At the right end of a three-pole 690 V hand switch, one housing must close the last pole and guide the mechanism that holds the lever's positions. From the shaft axis and that pole's mid-plane, going outward: 3 mm terminals end at 1.5 mm; 11 mm sleeves round two M5 rods (31.5 mm above, 38.5 mm below the axis) reach 13.5 mm; a 35 mm journal runs from 12 to 23.6 mm, a steel cam from 24.4 to 37.6 mm, and an end plate, 86 mm high and led out to the rear, from 38 to 40 mm. The cam's two opposite lugs reach 25.5 mm radius, with tips sloped at 45°, and must stop 45° each side of the middle under 52 Nm. Two slides, 22 mm wide and 13.6 mm thick, move on the 45° line from upper rear to lower front; behind each, a 17 mm coil spring pushes with up to 535 N against a seat 52.2 mm from the axis. The springs are centred 31 mm from the mid-plane, and each stands 1.5 mm into a 10.4 mm wide window in the end plate. Knives sweep a 51 mm radius through 60 mm openings, front and rear, into arc chutes 27 mm wide, which the housing must centre. Two 6 mm pegs of the neighbouring housing, 16.5 mm before and behind the axis and 36.5 mm below it, reach 5.5 mm. Yearly need: 20,000.

The housing separates live knives from a steel mechanism, so it is compression moulded in BMC, with a 4 mm web between the two. Both sides draw along the shaft, with 0.75° draft on the deep walls.

The outer side has a well 14 mm deep for the cam. Its flat walls are the stops, and the sloped lug tips meet them face to face but for the draft: they touch first at the web side, with 0.17 mm still open at the plate side. The slides' guide cuts through the middle of these walls, so the lugs bear beside it, at a mean lever of about 14 mm. At 52 Nm each of the two walls takes about 1.9 kN.

The slides run in one straight guide across the well, 22.6 mm wide at its mouth. Its ends continue as spring rooms that finish in solid corners of the 94 mm square body, which take the 535 N. The 17 mm springs are thicker than the well is deep, so they stand 1.5 mm into the end plate's windows, and a shallow trough in the web makes room for the rest and leaves about 2.3 mm of wall.

On the inner side, deep holes take the rod sleeves and keep the insulation unbroken across the seam.

The model, in FreeCAD:

```python
"""Right housing. Its outer room has the well of the cam, whose flat walls are the stops, and the guide of the detent slides.

The origin is on the shaft axis in the middle of the web, 22 mm outward of the last pole's mid-plane.
X points to the rear, Y up and Z outward along the shaft.
"""

import FreeCAD as App
import Part
from FreeCAD import Vector
from math import atan2, cos, pi, radians, sin, sqrt, tan

PITCH = 44
THROW = 45  # each side of 0
DRAFT = 0.75
PLAY = 0.15
BAR_T = 3
ROW = 30  # lower rows, before and behind the shaft
EAR_PEG_AT = (13.5, 36.5)
EAR_PEG_D = 6
EAR_PEG_L = 4
WIDTH, BODY, CORNER, WALL, WEB = 168, 94, 6, 4, 4
FACE, INSIDE = BODY / 2, BODY / 2 - WALL
END_WEB = 1.5 * PITCH
END_DEPTH = WIDTH / 2 - END_WEB
WINDOW_H, WINDOW_R = 60, 2
CHAMBER = [(9, -23, 3), (29, -INSIDE, 2), (31.5, -INSIDE, 2), (37.5, -37, 2), (INSIDE, -37, 0.6),
           (INSIDE, INSIDE, 2), (29, INSIDE, 2), (9, 23, 3)]
CORE_OUTS = [[(7.5, 26.5, 2), (24, INSIDE, 2)], [(11.5, -INSIDE, 1), (11.5, -34, 1)]]
RODS = [(0, 31.5), (0, -38.5)]
ROD_HOLE = 5.5
ROD_BOSS = 16
SLEEVE_D, SLEEVE_L = 11, 12  # the neighbouring housing's sleeve locates this one and insulates the rod across the seam
EAR_PEGS = [(side * (ROW - EAR_PEG_AT[0]), -EAR_PEG_AT[1]) for side in (-1, 1)]
BORE = 35.2
BEARING_D = 41.5
END_FLOAT = 0.25
ROTOR_W = 24
END_GAP = 0.4
CHUTE_W = 27
PLATE_T = 2
PLATE_H = 86
PLATE_FRONT = -44.5
PLATE_CORNER = 2
PLATE_AT = WIDTH / 2 - PLATE_T
SPRING_WINDOW = 10.4  # width of the end plate's window over each detent spring
LUG_R, LUG_W = 25.5, 15
FLANK = [(7.9, 15.7, 6), (10, LUG_W / 2, 4)]
DETENTS = (-45, 135)
ROLLER_D = 10
WELL_DEEP = PLATE_AT - END_WEB - WEB / 2
CAM_T = WELL_DEEP - 2 * END_GAP
ORIGIN, Y, Z = Vector(0, 0, 0), Vector(0, 1, 0), Vector(0, 0, 1)
FLANK_NORMAL = App.Rotation(Z, 90).multVec((Vector(*FLANK[1][:2]) - Vector(*FLANK[0][:2])).normalize())
ROLLER_AT = ((FLANK_NORMAL.dot(Vector(*FLANK[0][:2])) + ROLLER_D / 2)
             / App.Rotation(Z, THROW).multVec(FLANK_NORMAL).y)
SLIDE_W = 22
SLIDE_L = 14.5
SLIDE_SEAT = 7.5
SLIDE_TRAVEL = 5
COIL_D = 17
COIL_L = 25.5
COIL_AT = ROLLER_AT + SLIDE_SEAT + COIL_L / 2


def whole(half):
    """The corners of a half outline and its mirror image."""
    return [*half, *[(-x, y, r) for x, y, r in reversed(half)]]


def rectangle(width, height, r, x=0):
    """The corners of a rounded rectangle centred on (x, 0)."""
    w, h = width / 2, height / 2
    return [(x + w, -h, r), (x + w, h, r), (x - w, h, r), (x - w, -h, r)]


def outline(corners, z, inset=0):
    """The wire at z around counterclockwise corners (x, y, radius), moved inward by inset."""
    points = [Vector(x, y, z) for x, y, _ in corners]
    count = len(points)
    arcs = []
    for i, (_, _, r) in enumerate(corners):
        before = (points[i] - points[i - 1]).normalize()
        after = (points[(i + 1) % count] - points[i]).normalize()
        half_turn = before.getAngle(after) / 2
        side = 1 if before.cross(after).z > 0 else -1  # -1 at a reentrant corner
        to_centre = (after - before).normalize()
        tip = points[i] + to_centre * (side * inset / cos(half_turn))
        if r:
            r -= side * inset
        reach = r * tan(half_turn)
        middle = tip + to_centre * (r / cos(half_turn) - r)
        arcs.append((tip - before * reach, middle, tip + after * reach))
    edges = []
    for i, (start, middle, end) in enumerate(arcs):
        if corners[i][2]:
            edges.append(Part.Arc(start, middle, end).toShape())
        edges.append(Part.LineSegment(end, arcs[(i + 1) % count][0]).toShape())
    return Part.Wire(edges)


def slope(depth, angle=DRAFT):
    return depth * tan(radians(angle))


def drafted(corners, start, end):
    """A prism from z = start to z = end, which narrows toward its end."""
    return Part.makeLoft([outline(corners, start), outline(corners, end, slope(abs(end - start)))], True, True)


def pin(d, start, end, at=(0, 0)):
    """A round boss or cored hole from z = start to z = end, where it has narrowed to d."""
    length = abs(end - start)
    wide, narrow = d / 2 + slope(length), d / 2
    low, high = (wide, narrow) if end > start else (narrow, wide)
    cone = Part.makeCone(low, high, length)
    cone.rotate(ORIGIN, Z, -135)  # keeps the seam of a boss inside the walls
    cone.translate(Vector(at[0], at[1], min(start, end)))
    return cone


def pole_side(depth):
    """Half a pole's chamber, from the middle of a web to the seam."""
    floor = WEB / 2
    side = drafted(rectangle(BODY, BODY, CORNER), 0, depth)
    for room in (CHAMBER, *CORE_OUTS):
        side = side.cut(drafted(whole(room), depth, floor))

    low, high = WINDOW_H / 2, WINDOW_H / 2 + slope(depth)
    corners = [(-low, floor, WINDOW_R), (low, floor, WINDOW_R), (high, floor + depth, 0), (-high, floor + depth, 0)]
    window = Part.Face(outline(corners, -2 * WALL)).extrude(Vector(0, 0, 4 * WALL))
    window.Placement = App.Placement(ORIGIN, App.Rotation(Vector(1, 1, 1), 120))  # x to y, y to z
    for x in (-FACE, FACE):
        side = side.cut(window.translated(Vector(x, 0, 0)))

    ledge = drafted(rectangle(8, 4, 1), floor, (PITCH - CHUTE_W) / 2 - 2 * PLAY)  # centre the chutes
    for x in (-1, 1):
        for y in (-1, 1):
            side = side.fuse(ledge.translated(Vector(x * (2 * INSIDE - 5) / 2, y * (WINDOW_H + 6) / 2, 0)))
    side = side.fuse(pin(BEARING_D, floor, (PITCH - ROTOR_W) / 2 - END_FLOAT))
    side = side.cut(pin(BORE, (PITCH - ROTOR_W) / 2, 0))
    for rod in RODS:
        side = side.fuse(pin(ROD_BOSS, floor, depth, rod))
    return side.removeSplitter()


def closing_side():
    """The half chamber that clamps the terminals."""
    seam = (PITCH - BAR_T) / 2
    side = pole_side(seam)
    for peg in EAR_PEGS:
        side = side.cut(pin(EAR_PEG_D, seam, seam - EAR_PEG_L - 0.5, peg))
    for rod in RODS:
        side = side.cut(pin(SLEEVE_D, seam, seam - SLEEVE_L - 0.5, rod))
        side = side.cut(pin(ROD_HOLE, seam, 0, rod))
    return side


def end_side():
    """The outer room of an end housing, with the recess for the plate."""
    seat = END_DEPTH - PLATE_T
    side = drafted(rectangle(BODY, BODY, CORNER), 0, END_DEPTH)
    side = side.cut(drafted(rectangle(PLATE_H - 3, PLATE_H - 3, 3), END_DEPTH, WEB / 2))
    recess = rectangle(2 * BODY, PLATE_H + 4 * PLAY, PLATE_CORNER, PLATE_FRONT - 2 * PLAY + BODY)
    side = side.cut(Part.Face(outline(recess, seat)).extrude(Vector(0, 0, PLATE_T)))
    for rod in RODS:
        side = side.fuse(pin(ROD_BOSS - 2, WEB / 2, seat, rod))
    return side.removeSplitter()


seat, floor = END_DEPTH - PLATE_T, WEB / 2
stop = LUG_R * sin(radians(THROW)) + slope(CAM_T + END_GAP)
coils = 2 * (COIL_AT + COIL_L / 2 + slope((WELL_DEEP + COIL_D) / 2))


def well_outline(z, inset=0):
    """The circle around the lugs, cut off at the stops, with rounded corners."""
    well_r, r = LUG_R + 0.3, 0.5
    y = stop - r
    x = sqrt((well_r - r) ** 2 - y ** 2)
    corner = atan2(y, x)

    def on(cx, cy, radius, angle):
        return Vector(cx + (radius - inset) * cos(angle), cy + (radius - inset) * sin(angle), z)

    edges = []
    for s, turn in ((1, 0), (-1, pi)):
        right, left = (s * x, s * y), (-s * x, s * y)
        edges += [
            Part.Arc(*[on(0, 0, well_r, turn + a) for a in (-corner, 0, corner)]).toShape(),
            Part.Arc(*[on(*right, r, turn + a) for a in (corner, (corner + pi / 2) / 2, pi / 2)]).toShape(),
            Part.LineSegment(on(*right, r, turn + pi / 2), on(*left, r, turn + pi / 2)).toShape(),
            Part.Arc(*[on(*left, r, turn + a)
                       for a in (pi / 2, (3 * pi / 2 - corner) / 2, pi - corner)]).toShape(),
        ]
    return Part.Wire(edges)


# the walls of the guides run from corner to corner of the room
h = PLATE_H / 2
k = h - (SLIDE_W + 3 * WALL) / sqrt(2)
walls = [(h, k, 0), (h, h, 3), (k, h, 0), (-h, -k, 0), (-h, -h, 3), (-k, -h, 0)]
well = Part.makeLoft([well_outline(seat), well_outline(floor, slope(seat - floor))], True, True)
guide = drafted(rectangle(SLIDE_W + 0.55, 2 * (ROLLER_AT + SLIDE_L + SLIDE_TRAVEL + slope(WELL_DEEP)), 0.5),
                seat, floor)
spring_room = drafted(rectangle(COIL_D + 1.1, coils, 0.5), seat, floor)
trough = drafted(rectangle(coils - 2 * COIL_AT, SPRING_WINDOW + 0.4, 0.5, COIL_AT),
                 seat, seat - (WELL_DEEP + COIL_D) / 2 - PLAY)

housing = end_side().fuse(closing_side().rotated(ORIGIN, Y, 180))
housing = housing.fuse(pin(2 * (LUG_R + WALL), floor, seat))
housing = housing.fuse(drafted(walls, floor, seat)).removeSplitter()
for room in (well, guide, spring_room):
    housing = housing.cut(room.rotated(ORIGIN, Z, DETENTS[0]))
for angle in DETENTS:
    housing = housing.cut(trough.rotated(ORIGIN, Z, angle + 90))
housing = housing.cut(pin(BORE, floor, 0))
for rod in RODS:
    housing = housing.cut(pin(ROD_HOLE, END_DEPTH, 0, rod))

result = housing.removeSplitter()
Part.show(result)
```
